- Job: shut the filler of a car's coolant overflow tank, come off by hand, and never get lost.
- Filler neck: 36 mm across, with a 39 mm bead in its top 2 mm.
- Beside it is a lug 3 mm thick with a 7 mm eye. The eye's centre is 28.5 mm from the neck's axis and 11 mm below the neck's top; its axis is square to the line between them.
- Coolant may surge to 0.1 bar under the cap.
- Coolant vapour, -30 to 100 °C.
- 200,000 a year.

The cap has to seal, snap and flex, so one soft TPE moulding does all three: a vulcanised grade of 87 Shore A that bears hot coolant.

Its wall is 0.4 mm smaller in radius than the bead, a stretch of about 2%, and seals there. Below, a lip reaches 1.1 mm inside the bead's edge and holds the cap down. It is shallow enough to strip off the mould's core. A surge lifts with 0.01 MPa x 1,195 mm² = 12 N. I estimate 30 N at the pull tab to open it, still to be tested. The tab is 3 mm thick and reaches 27 mm from the axis, 5 mm beyond the rim.

A strap 3.5 x 1.3 mm leads down to the lug. It ends in a barb 11 mm wide and 3 mm thick, which folds to pass the 7 mm eye and then spreads behind it.

CAD program (CadQuery, mm):

```python
"""Cap, drawn upside down: origin on the neck's axis in the cap's outer face, x toward the lug, z down the neck, whose top lies at z = CAP_T."""

import math

import cadquery as cq

DRAFT = 1
BEAD_D = 39
BEAD_H = 2
CAP_D, CAP_H, CAP_T, CAP_TAB_R, STAR_D, STAR_RIBS = 43.5, 6.5, 1.5, 27, 12, 8
CAP_TAB_T = 3
CAP_GRIP, CAP_CATCH = 0.4, 1.1  # how far its sealing wall and its lip lie inside the neck's bead
TETHER, TETHER_W, TETHER_T = [(20, CAP_T / 2), (25, CAP_T / 2), (37.5, 22.5)], 3.5, 1.3  # enters the lug from behind
BARB_X, BARB_W, BARB_T = 34.3, 11, 3

r, bore = CAP_D / 2, BEAD_D / 2 - CAP_GRIP
lip = CAP_T + BEAD_H + 0.2
(root, _), (bend_x, bend_z), (tip, height) = TETHER
strap = [(root + 0.5, TETHER_W / 2), (BARB_X + 1, TETHER_W / 2)]
barb = [(BARB_X, BARB_W / 2), (BARB_X + 0.8, BARB_W / 2), (tip - 0.3, 1)]

cap = (
    cq.Workplane("XZ")
    .polyline([
        (0, 0),
        (r - 0.5, 0),
        (r, CAP_T / 2),
        (r - 0.15, CAP_H),
        (BEAD_D / 2 - 0.1, CAP_H),
        (BEAD_D / 2 - CAP_CATCH, lip + 0.5),
        (BEAD_D / 2 - CAP_CATCH, lip + 0.2),
        (bore, lip),
        (bore, CAP_T),
        (0, CAP_T),
    ])
    .close()
    .revolve(360, (0, 0, 0), (0, 1, 0))
)
tab = (
    cq.Workplane("XY")
    .polyline([(-r + 2, 7), (-CAP_TAB_R, 1), (-CAP_TAB_R, -1), (-r + 2, -7)])
    .close()
    .extrude(CAP_TAB_T)
)
cap = cap.union(tab)

# The star: a hub with ribs across it and a bore, all drafted from the cap's floor
floor = cq.Workplane("XY", origin=(0, 0, CAP_T))
star_h = CAP_H + 1 - CAP_T
star = floor.circle(2.6).extrude(star_h, taper=DRAFT)
rib = floor.rect(STAR_D, 1.5).extrude(star_h, taper=DRAFT)
for i in range(STAR_RIBS // 2):
    star = star.union(rib.rotate((0, 0, 0), (0, 0, 1), i * 360 / STAR_RIBS))
star = star.cut(floor.circle(1).extrude(star_h, taper=-DRAFT))
cap = cap.union(star)

# The tether's centre line bends with a radius of 3
slope = math.atan2(height - bend_z, tip - bend_x)
setback = 3 * math.tan(slope / 2)
for half, thickness in ((strap, TETHER_T), (barb, BARB_T)):
    outline = (
        cq.Workplane("XY")
        .polyline([(x, -y) for x, y in half] + half[::-1])
        .close()
        .extrude(height + BARB_T)
    )
    tether = (
        cq.Workplane("XZ")
        .moveTo(*TETHER[0])
        .lineTo(bend_x - setback, bend_z)
        .tangentArcPoint(
            (bend_x + setback * math.cos(slope), bend_z + setback * math.sin(slope)),
            relative=False,
        )
        .lineTo(tip, height)
        .offset2D(thickness / 2)
        .extrude(BARB_W, both=True)
        .intersect(outline)
    )
    cap = cap.union(tether)

result = cap
```
